- Middle body of a fanless AC servo motor: joins both end pieces, holds the stator and carries off its 46 W.
- Datum: the motor's mounting face, distances back. Angles anticlockwise from the right, seen from the shaft end.
- Front flange meets it at 10: spigot 64 × 5.5 with O-ring, four M4 screws on a 74 circle at 57° and every 90°, reaching 11 in.
- Rear shield meets it at 83.5: spigot 67 × 5.5 with O-ring, four M4 screws on a 76 circle at 40, 140, 220 and 320°, reaching 8.5 in.
- 3 mm dowels set the angle: front at 217°, rear at 238°, on the screw circles.
- Steel stator 66.12 (+0.04/−0.045) across, from 27.5 to 67.5, put in from the rear; groove 3.2 × 1.2 at 0°. It passes on 4 N m, with the housing at up to 110 °C.
- Four M6 mounting screws on a 100 circle at 45°, heads 10 across, driven from behind the flange.
- Self-adhesive nameplate 35 × 22 on the side at 0°, centred at 64.5.
- Width limit 95. Longer versions will follow. 6,000 a year.

Longer versions and the heat point to an extruded aluminium profile, 6063-T6, sawn and then turned to 73.5 mm long. A new length needs no new die.

The section is a 75 mm square with 9 mm corner chamfers, which leaves 4.5 mm of wall over the stator. Those corners stand 46.7 mm from the axis, but the M6 heads reach in to 45. So the corners are turned to 82 mm diameter back to 47 mm, then run out on a 12 mm radius.

The bore is 66 ± 0.01 mm, 0.12 less than the stator. Heating to 110 °C takes away 11 × 10⁻⁶ × 66 × 90 = 0.065, so about 0.055 still grips at the middle of the fit. With the widest bore and the smallest stator only 0.065 goes in and nothing is left at 110 °C. A pin in the stator's groove then holds the 4 N m alone: 4 / 0.033 = 121 N, or 17 N/mm² of shear in its 3 mm section, which steel bears easily. A reamed cross hole at 0° takes this pin, and the nameplate covers it. But the pin has 0.2 of play in the groove, which runs the stator's full length, so a stator without grip can knock at each reversal and slide back. The bore as drawn is therefore too wide and must become 65.98 ± 0.01 mm. Then at least 0.085 goes in and 0.02 is left at 110 °C: some 2 N/mm² of pressure, which at a friction of 0.1 holds over ten times the 4 N m. At most 0.19 goes in, and heating the housing from 20 to 180 °C opens it by 23 × 10⁻⁶ × 66 × 160 = 0.24, so the stator still drops in. The 64 mm front bore leaves a 1 mm shoulder that stops the stator, with an undercut so that its edge seats.

M4 threads are 12.5 mm deep and blind. Ramps at the bores let the O-rings in.

The model, in FreeCAD:

```python
"""Housing."""

import math
import FreeCAD as App
import Part
from FreeCAD import Vector

FLANGE_T = 10
LEAD_IN = 0.5
MOUTH = 0.3  # chamfer at the mouth of a hole
BODY = 75
BODY_CORNER, BODY_EDGE_R = 9, 0.8
GROOVE_FROM, GROOVE_TO, GROOVE_DEPTH = 12, 18.5, 1.2
RELIEF_D, RELIEF_Z, RELIEF_R = 82, -47, 12  # room for the mounting bolts
SEAM_Z = -83.5
SEAM_EDGE = 0.3
FRONT_SEAT_D, REAR_SEAT_D = 64, 67
SPIGOT_L = 5.5
PITCH = {2.5: 0.45, 3: 0.5, 4: 0.7}
FRONT_SCREW_PCD, FRONT_SCREW_ANGLE = 74, 57
REAR_SCREW_PCD = 76
REAR_SCREW_ANGLE = 40
HOUSING_THREAD = 12.5
DOWEL_D = 3
DOWEL_L = 8
DOWEL_OUT = 3
FRONT_DOWEL_ANGLE, REAR_DOWEL_ANGLE = 217, 238
DRILL_POINT, REAM_STOCK, REAM_SHORT = 140, 0.2, 0.5
STACK_Z = -27.5  # the shoulder that stops the stator
STATOR_D = 66
STATOR_UNDERCUT = 1
STATOR_PIN_Z = -64.5
STATOR_PIN_GRIP = 0.02
UNDERCUT_DEPTH = 0.2  # at the stator's shoulder, on the radius


def tan(angle):
    return math.tan(math.radians(angle))


def polar(radius, angle):
    return radius * math.cos(math.radians(angle)), radius * math.sin(math.radians(angle))


def bolt_circle(pcd, count, first=0):
    return [polar(pcd / 2, first + 360 * i / count) for i in range(count)]


FRONT_SCREWS = bolt_circle(FRONT_SCREW_PCD, 4, FRONT_SCREW_ANGLE)
REAR_SCREWS = [polar(REAR_SCREW_PCD / 2, middle + side * REAR_SCREW_ANGLE) for middle in (0, 180) for side in (-1, 1)]
FRONT_DOWEL = polar(FRONT_SCREW_PCD / 2, FRONT_DOWEL_ANGLE)
REAR_DOWEL = polar(REAR_SCREW_PCD / 2, REAR_DOWEL_ANGLE)


def outline(points, z):
    """A closed outline at height z through points (x, y, radius), each corner rounded."""
    arcs = []
    for i, (x, y, radius) in enumerate(points):
        corner = Vector(x, y, z)
        before = (Vector(*points[i - 1][:2], z) - corner).normalize()
        after = (Vector(*points[(i + 1) % len(points)][:2], z) - corner).normalize()
        half_angle = before.getAngle(after) / 2
        setback = radius / math.tan(half_angle)
        middle = corner + (before + after).normalize() * (radius / math.sin(half_angle) - radius)
        arcs.append((corner + before * setback, middle, corner + after * setback))
    edges = []
    for i, arc in enumerate(arcs):
        edges.append(Part.LineSegment(arcs[i - 1][2], arc[0]).toShape())
        edges.append(Part.Arc(*arc).toShape())
    return Part.Face(Part.Wire(edges))


def revolved(face):
    return face.revolve(Vector(0, 0, 0), Vector(0, 0, 1), 360)


def half_section(*points):
    """The outline (radius, z) of a round feature."""
    corners = [Vector(x, 0, z) for x, z in points]
    return Part.Face(Part.makePolygon(corners + corners[:1]))


def mirrored(points):
    """The points, then the same below the x axis on the way back."""
    return points + [(x, -y) for x, y in reversed(points)]


def drill_depth(size, thread):
    return thread + 2 * PITCH[size]


def blind_hole(d, depth, core_d, core_depth):
    """A chamfered hole down from z = 0, over a smaller drilled one that ends in the drill's point."""
    return revolved(half_section((0, 0), (d / 2 + MOUTH, 0), (d / 2, -MOUTH), (d / 2, -depth), (core_d / 2, -depth), (core_d / 2, -core_depth),
                                 (0, -core_depth - core_d / 2 / tan(DRILL_POINT / 2))))


def tapped_hole(size, thread):
    return blind_hole(size, thread, size - PITCH[size], drill_depth(size, thread))


def dowel_seat():
    depth = DOWEL_L - DOWEL_OUT
    return blind_hole(DOWEL_D, depth, DOWEL_D - REAM_STOCK, depth + REAM_SHORT)


def through_hole(d, depth):
    """A chamfered hole down from z = 0."""
    return revolved(half_section((0, 0), (d / 2 + MOUTH, 0), (d / 2, -MOUTH), (d / 2, -depth), (0, -depth)))


def facing_front(point, z):
    """A place on a face that looks toward +z."""
    return App.Placement(Vector(*point, z), App.Rotation())


def facing_back(point, z):
    """A place on a face that looks toward -z."""
    return App.Placement(Vector(*point, z), App.Rotation(Vector(1, 0, 0), 180))


def on_side(z):
    """A place in the middle of the side that bears the nameplate."""
    return App.Placement(Vector(BODY / 2, 0, z), App.Rotation(Vector(0, 1, 0), 90))


def body_corners():
    """The body's section: a chamfered square with two grooves in its left and right sides."""
    half, diagonal = BODY / 2, BODY - BODY_CORNER
    low, high, floor = GROOVE_FROM, GROOVE_TO, half - GROOVE_DEPTH
    groove = [(half, low), (floor, low + GROOVE_DEPTH), (floor, high - GROOVE_DEPTH), (half, high)]
    side = mirrored(groove + [(half, diagonal - half)])
    right = [(diagonal - half, -half), *sorted(side, key=lambda p: p[1]), (diagonal - half, half)]
    return [(x, y, BODY_EDGE_R) for x, y in right + [(-x, y) for x, y in reversed(right)]]


def housing_bore():
    """From the front: the flange's seat, the stator's shoulder and seat, the rear shield's seat."""
    front, stator, rear, step = FRONT_SEAT_D / 2, STATOR_D / 2, REAR_SEAT_D / 2, SEAM_Z + SPIGOT_L + 1
    ramp = LEAD_IN / tan(25)  # lets the O-rings and the stator in
    undercut = stator + UNDERCUT_DEPTH  # an undercut lets the pack's edge reach its shoulder
    return [(front + LEAD_IN, -FLANGE_T), (front, -FLANGE_T - ramp), (front, STACK_Z),
            (undercut, STACK_Z), (undercut, STACK_Z - STATOR_UNDERCUT), (stator, STACK_Z - STATOR_UNDERCUT),
            (stator, step + ramp), (rear, step), (rear, SEAM_Z + ramp), (rear + LEAD_IN, SEAM_Z)]


r = RELIEF_D / 2
housing = outline(body_corners(), SEAM_Z).extrude(Vector(0, 0, -FLANGE_T - SEAM_Z))
housing = housing.makeChamfer(SEAM_EDGE, [e for e in housing.Edges if abs(e.CenterOfMass.z - SEAM_Z) < 1e-3])

# the corner reliefs
relief_start = Vector(r, 0, RELIEF_Z)
relief_middle = Vector(r + RELIEF_R - RELIEF_R * math.sqrt(0.5), 0, RELIEF_Z - RELIEF_R * math.sqrt(0.5))
relief_end = Vector(r + RELIEF_R, 0, RELIEF_Z - RELIEF_R)
relief = Part.Wire([
    Part.LineSegment(relief_end, Vector(r + RELIEF_R, 0, 0)).toShape(),
    Part.LineSegment(Vector(r + RELIEF_R, 0, 0), Vector(r, 0, 0)).toShape(),
    Part.LineSegment(Vector(r, 0, 0), relief_start).toShape(),
    Part.Arc(relief_start, relief_middle, relief_end).toShape(),
])
housing = housing.cut(revolved(Part.Face(relief)))
housing = housing.cut(revolved(half_section((0, -FLANGE_T), *housing_bore(), (0, SEAM_Z))))

for place in [facing_front(at, -FLANGE_T) for at in FRONT_SCREWS] + [facing_back(at, SEAM_Z) for at in REAR_SCREWS]:
    housing = housing.cut(tapped_hole(4, HOUSING_THREAD).transformed(place.toMatrix()))
for place in (facing_front(FRONT_DOWEL, -FLANGE_T), facing_back(REAR_DOWEL, SEAM_Z)):
    housing = housing.cut(dowel_seat().transformed(place.toMatrix()))
stator_pin = through_hole(DOWEL_D - STATOR_PIN_GRIP, (BODY - STATOR_D) / 2 + 1)
housing = housing.cut(stator_pin.transformed(on_side(STATOR_PIN_Z).toMatrix()))

result = housing
Part.show(result)
```
